A saw's mitre is fixed by this bolt, which draws the column's foot and the turntable down onto the bed with about 7 kN when a nut on top is tightened by a hand lever; 150 are needed a year. Measured up from the underside of the bed's deck, it passes an arc slot 16.4 mm wide to 26 mm, 16.5 mm holes in turntable and foot to 79 mm, and a washer to 82 mm, where the M16 nut begins, threaded 25 mm deep and closed above. Below the deck it travels along a curved channel 38 mm wide and 54 mm deep that no spanner reaches, and an M6 set screw in the foot, 68 mm up, ends 5.1 mm from the bolt's axis to keep it from turning.

Nobody can hold the head while the nut is turned, and the head has to follow a curved channel. So it is round, 32 mm across and 10 mm thick, with 3 mm free on either side. The set screw in the foot holds the bolt instead, in a keyway 6.2 mm wide and 3 mm deep. The keyway is 14 mm long, which lets the bolt move 4 mm up or down past the screw.

The head bears on about 300 mm² beside the slot, or 23 MPa at 7 kN. The M16 thread is the weakest section: 7,000 N on 157 mm² gives 45 MPa, which C45 takes easily.

The shank is 16 mm and has 0.4 mm of play in the slot. The bolt ends 105 mm above the head's face, so 23 mm of it enter the nut and 2 mm remain to the bottom of the nut's thread.

It is turned from 32 mm bar, and the keyway is milled.

The model, in FreeCAD:

```python
"""Lock bolt. Its head bears under the bed's deck at z = 0; a set screw in the keyway keeps it from turning."""

import FreeCAD as App
import Part
from FreeCAD import Vector

BED_TOP = 1105
TABLE_TOP = 1135
TRACK_Z = BED_TOP - 26
LOCK_D = 32
LOCK_THREAD = 25
LOCK_WASHER_T = 3
LOCK_KEY_Z = TABLE_TOP + 12
FOOT_TOP = 1160
FOOT_SEAT = FOOT_TOP - 2

LOCK_GRIP = FOOT_SEAT + LOCK_WASHER_T - TRACK_Z
LOCK_KEYWAY = (LOCK_KEY_Z - TRACK_Z - 7, LOCK_KEY_Z - TRACK_Z + 7)

end = LOCK_GRIP + LOCK_THREAD - 2
head = Part.makeCylinder(LOCK_D / 2, 10, Vector(0, 0, -10))
shank = Part.makeCylinder(8, end - 1)  # M16
tip = Part.makeCone(8, 7, 1, Vector(0, 0, end - 1))
bolt = head.multiFuse([shank, tip]).removeSplitter()

# The keyway's floor is at x = 5; the cutter runs out past the shank
keyway = Part.makeBox(4, 6.2, LOCK_KEYWAY[1] - LOCK_KEYWAY[0], Vector(5, -3.1, LOCK_KEYWAY[0]))
keyway = keyway.makeFillet(3, [e for e in keyway.Edges if e.BoundBox.XLength > 1])

result = bolt.cut(keyway)
Part.show(result)
```
